A switch's cross shaft must stay still while this gear takes up 48° of free travel, and then be carried along. The gear turns 120° on the shaft's round end, 6.88 mm in diameter. It meshes at right angles with a 16-tooth straight bevel wheel (25° pressure angle, module 1.75 at 28 mm pitch diameter) that turns it by 4/3 and whose teeth come within 8 mm of the shaft's axis. From the point where the axes cross, a wall stands 16 mm away on the toothed side. On the other side, from 5 mm on, lies the piece to be driven: a 15.4 mm hub with two horns of 17 mm radius, 72.4° apart. The middle of the gap between them swings from 36° on one side to 36° on the other of the line that points straight away from the wheel. At both ends of the travel a space between two of the wheel's teeth faces the gear. Torque reaches 22 N m in a jam; 20,000 a year.

The wheel's 16 teeth and the 4/3 ratio give 12 teeth. Gear and dog are one piece of sintered steel, hardened, so no joint has to pass the torque.

The dog spans 24°, which leaves 48.4° between the horns: the free travel and 0.2° a side. It reaches from 9.5 to 16.5 mm radius, clear of the hub, and stands 5 mm out of the gear's face, so 4.6 mm of it overlaps the horns. At a 13 mm mean radius, 22 N m gives 1.7 kN, or about 45 MPa of shear at its root; the teeth are loaded far harder and need a strength test. A rib of the same angle backs it along the whole gear. With 120° of travel that side never has to mesh.

The 14.6 mm hub fills the tooth roots near the crossing point. The wheel stays 8 mm from the axis, so they still clear. The bore is 7 mm, and the back stops 0.2 mm from the wall.

CAD program (build123d, mm):

```python
"""Bevel pinion. The bevel pinion with the dog that takes the driver along; its apex at the origin, its teeth toward +Z."""

from math import acos, asin, atan, cos, degrees, hypot, radians, sin, tan
from build123d import *

WALL = 2.5
CASE_SIDE = 18.5
MODULE = 1.75
PRESSURE = 25
BACKLASH = 0.2
WHEEL_TEETH = 16
PINION_TEETH = 12
DOG = 24
DOG_ROOT = 9.5
DOG_L = 5
DRIVER_R = 17
DRIVER_Z = 5
PINION_BORE, PINION_HUB, PINION_LAND = 7, 14.6, 0.3
PINION_FACE, PINION_TOE, PINION_BACK = 0.4 - DRIVER_Z, 10, CASE_SIDE - WALL - 0.2


def polar(r, angle):
    return r * cos(radians(angle)), r * sin(radians(angle))


def sector(r0, r1, a0, a1, mode=Mode.ADD):
    """Part of a ring, between two angles."""
    corners = polar(r1, a1), polar(r0, a1), polar(r0, a0), polar(r1, a0)
    rim = Edge.make_three_point_arc(corners[-1], polar(r1, (a0 + a1) / 2), corners[0])
    add(Face(Wire([rim, *map(Edge.make_line, corners, corners[1:])])), mode=mode)


def bevel_teeth(teeth, mate, near, far, first):
    """Straight bevel teeth of spherical involute form, their apex at the origin, between two heights."""
    pitch, step = atan(teeth / mate), 2 / hypot(teeth, mate)
    base, tip, root = asin(sin(pitch) * cos(radians(PRESSURE))), pitch + atan(step), pitch - atan(1.25 * step)

    def roll(cone):
        return degrees(acos(cos(cone) / cos(base)) / sin(base) - acos(tan(base) / tan(cone))) if cone > base else -30 * (base - root) - 0.8

    half = 90 / teeth - degrees(BACKLASH / 2 / MODULE / teeth) + roll(pitch)
    start = max(base + 0.01, root + 0.4 * step)  # below it the tooth widens to its root
    cones = root, start, (start + tip) / 2, tip
    with BuildPart() as gear:
        for z in (near, far):
            with BuildSketch(Plane.XY.offset(z)):
                with BuildLine():
                    for k in range(teeth):
                        at = first + 360 * k / teeth
                        rise, fall = ([polar(z * tan(c), at + sign * (half - roll(c))) for c in cones] for sign in (-1, 1))
                        for flank in (rise, fall):
                            Line(flank[:2])
                            ThreePointArc(flank[1], flank[2], flank[3])
                        Line(rise[-1], fall[-1])
                        Line(fall[0], polar(z * tan(root), at + 360 / teeth - half + roll(root)))
                make_face()
        loft(ruled=True)
    return gear.part


with BuildPart() as pinion:
    add(bevel_teeth(PINION_TEETH, WHEEL_TEETH, PINION_TOE, PINION_BACK - PINION_LAND, 0))
    extrude(pinion.faces().sort_by(Axis.Z)[-1], amount=PINION_LAND)
    with BuildSketch(Plane.XY.offset(PINION_FACE)):
        Circle(PINION_HUB / 2)
        sector(PINION_BORE / 2, DRIVER_R - 0.5, -DOG / 2, DOG / 2)
    extrude(amount=PINION_BACK - PINION_FACE)
    with BuildSketch(Plane.XY.offset(PINION_FACE)):
        sector(DOG_ROOT, DRIVER_R - 0.5, -DOG / 2, DOG / 2)
    extrude(amount=-DOG_L)
    Hole(PINION_BORE / 2)

result = pinion.part
```
